- Carries a coupling hub on the end of a ball screw.
- Shaft end: 16 mm in diameter and 20 mm long, beyond a 20 mm shoulder. It has a 5 x 5 x 16 mm parallel key, standing 2 mm proud, and an M6 thread in its end.
- Torque 7.5 N m both ways, up to 3,000 rpm.
- Hub: 48 mm in diameter, with its back 23 mm from the shoulder. It has a 16 mm spigot 2.5 mm long, two M5 screws 32 mm apart, and a 4 mm dowel, 10 mm long, 16 mm from the axis and a quarter turn from the screws.
- An M6 screw through the hub's centre draws hub and flange against the shoulder.
- A slotted nut, 32 mm in diameter, ends 1 mm short of the shoulder. A housing face with a 60 mm opening lies 2 mm beyond the shoulder.
- Exposed to hands and workshop air; 500 a year.

Here 7.5 N m passes from a 16 mm shaft to a 48 mm hub, through one key. At 8 mm radius that is 940 N. On the 2 mm by 11 mm of straight key flank in the flange it presses with 43 MPa, which C45 steel takes easily.

The part is turned from bar: a disc of 48 mm, the hub's own diameter and 12 mm thick, on a neck of 26 mm. The neck reaches the shoulder and leaves 2.7 mm of wall over the middle of the keyway and 2.4 mm at its corners. The keyway is broached through the full 23 mm.

The bore is 16 H7 all the way. The shaft fills its first 20 mm and the hub's spigot the last 2.5 mm, so one bore centres both. The 0.5 mm left between them lets the centre screw pull the flange onto the shoulder.

The M5 threads go through the 12 mm disc. Chrome plating keeps the exposed steel from rusting.

CAD program (build123d, mm):

```python
"""Drive flange.

z runs along the axis toward the hub, from the face on which the hub's back lies; the shaft's shoulder is at z = -23.
Screw holds the sizes of the whole ball screw unit; only the four that begin with hub_ shape this part.
"""

import itertools
from build123d import *

UP = (0, 0, 1)
BELOW = (Align.CENTER, Align.CENTER, Align.MAX)


def both(*values):
    return [side * value for value in values for side in (-1, 1)]


def grid(*axes):
    return list(itertools.product(*[axis if isinstance(axis, (list, tuple)) else [axis] for axis in axes]))


def row(count, pitch):
    return [(k - (count - 1) / 2) * pitch for k in range(count)]


WIDE_COUNTERBORE = 7.5  # for the M3 heads that show on the screw unit
LEAD_IN = 0.5  # chamfer on bores, spigots and shaft ends
DOWEL_GRIP = 0.015  # P7, in the piece that keeps the pin
HUB_DOWEL = (4, 10)


class Screw:
    """Size 120 x 80 unit with a ball screw."""

    at, turn = (0, 0, 0), 0
    carriage = 24
    # body
    width, height, length = 120, 80, 536
    corners = (1.5, 3)
    slots = [(15.5, 7, 2.5, 6), (59.5, 5, 2, 4)]
    opening = 52
    recess = (27.5, 43, 1.5)
    room = [(38, 12, 2), (42, 22, 3), (42, 72, 2), (30, 76.3, 3), (opening / 2, 76.3)]
    chambers = [(51, 38.5, 12, 27), (24.5, 6, 29, 6)]
    ports = grid(both(51), 71) + grid(both(46), 15)
    port_screw, port_depth = (6, 55), 18
    body_dowels, body_dowel = grid(both(45), 6), (5, 16)
    strip_w = 64
    # guide, size 25
    seat, rail_l = 10.5, 530
    rail = (23, 22, 16.6)
    rail_hole, rail_screw = (7, 11, 9), (6, 20)
    rail_xs = row(9, 60)
    bar, bar_nose, bar_top = (15, 6), (9, 1.8), 8.2
    block = dict(height=36, gap=5.5, width=70, body=47, flange=14, length=84, steel=58)
    block_x, block_holes, block_screw = 109.5, (45, 57), (6, 25)  # screwed from below through its M8 threads
    # carriage core
    foot_z = seat + block["height"]
    core_l, foot_w, foot_top = 304, 80, 73
    datum_h = 4  # the nut's seat is bored true to this edge and to the blocks' seats
    tower_l, neck_w = 116, 50
    wing_w, wing_z, mount_z = 104, 81, 90
    crest_w, crest_z, pad_t, peg_y = 66, 92, 2, 20
    mounts, mount_screw, mount_seat = grid((-50, -10, 30), -45) + grid((-30, 10, 50), 45), (5, 10), 92.8
    top_dowels, top_dowel = [(-30, -45), (30, 45)], (4, 12)
    # carriage top and covers
    top_l, top_z, skirt_z = 260, 105, 82.5
    top_corner, tongue, tongue_r = 2, 9, 3
    top_slot_y, top_slot = 45, (10, 2.5, 16, 7)
    groove_z, groove = 94, (4, 3.5)
    passage_w, passage_z = 67, 100
    ramp = (46, 125)
    deflector, deflector_t = (63, 128), 10
    deflector_xs, deflector_y, deflector_screw = (71, 100), 20, (3, 8)
    cover_l, cover_nose, cover_chin = 35, (11, 3.5), 1.5
    cover_slot_z = 99
    cover_recess = (72, 100)
    cover_channel = 2  # each slot runs on down the nose, so deep
    cover_holes, cover_screw, cover_grip = grid(both(37.5), groove_z), (4, 16), 8
    cover_pockets = [
        (8, 13.5, 86, 102, 99.4, 32), (24, 13.5, 86, 102, 99.4, 32), (32, 8, 98.5, 102.4, 101, 30),
        (50.5, 13, 88.3, 96, 95.6, 30), (55, 4, 92, 102, 99.4, 32), (39, 10, 84.8, 88.4, 88.1, 30),
    ]
    cover_wall = 3
    wiper_y, wiper_w, wiper_short = 57, 3, 4
    wiper_squeeze = 0.8
    nipple_xs, nipple_thread, nipple_hexagon, nipple_pad = (41.5, 52), 6, 7, (11, 3.5)  # the first feeds the nut, the second both guide blocks
    inlet_y, grease_d, grease_z, grease_depth, grease_plug = -38, 4.2, 85, 44, (5, 5)
    # bearing blocks
    end_l, end_h = 52, 96
    axis_z = 63
    notches = (11, 8)
    buffer, buffer_places = (25, 20, 6, 18), grid(both(26), 50)
    motor_thread, motor_depth = 6, 12
    pull_holes, pull_screw, pull_sink, pull_bore = grid(both(36), 82), (3, 45), 5, WIDE_COUNTERBORE
    clamp_x, clamp_ys, clamp_floor = 0.5, both(13, 21), 3.5
    grip_l, take_up = 8, 2
    plate, plate_ys, plate_holes, clamp_screw = (16, 3), both(17), both(4), (3, 8)  # tapped; one lies under the strip on each side of the screw
    hub_d, hub_circle, hub_screw, hub_pilot = 48, 32, (5, 12), 16
    travel, reserve = 90, 10
    thrust, torque, payload = 3900, 7.5, 100  # at full thrust two buffers give about 4.5 of the 13 mm that are left beside the cover


DRIVE_FLANGE_L = 23
DRIVE_FLANGE_T = 12
DRIVE_NECK = 26
KEY = (16, 5, 5)
KEY_DEPTHS = (3, 2.3)


def places(way, points):
    """A location at each point, with z along way."""
    return [Plane(origin=point, z_dir=way).location for point in points]


def on(way, points):
    """The points of a face that looks along way."""
    return Locations(*places(way, points))


def hole(d, depth):
    Cylinder(d / 2, depth, align=BELOW, mode=Mode.SUBTRACT)


def dowel_depth(dowel):
    return dowel[1] / 2 + 1


def hub_holes(u):
    """A hub's two screws and its dowel."""
    return grid(both(u.hub_circle / 2), 0), (0, -u.hub_circle / 2)


u = Screw
screws, dowel = hub_holes(u)
with BuildPart() as flange:
    Cylinder(DRIVE_NECK / 2, DRIVE_FLANGE_L, align=BELOW)
    Cylinder(u.hub_d / 2, DRIVE_FLANGE_T, align=BELOW)
    hole(u.hub_pilot, DRIVE_FLANGE_L)  # H7
    chamfer(flange.edges().filter_by(GeomType.CIRCLE).filter_by(lambda e: abs(e.center().Z + DRIVE_FLANGE_T) > 0.1 or e.radius > DRIVE_NECK / 2 + 1), LEAD_IN)
    Box(KEY[1], u.hub_pilot / 2 + KEY_DEPTHS[1], DRIVE_FLANGE_L, align=(Align.CENTER, Align.MIN, Align.MAX), mode=Mode.SUBTRACT)
    with on(UP, [(x, y, 0) for x, y in screws]):
        hole(u.hub_screw[0], DRIVE_FLANGE_T)
    with on(UP, [(*dowel, 0)]):
        hole(HUB_DOWEL[0] - DOWEL_GRIP, dowel_depth(HUB_DOWEL))

result = flange.part
```
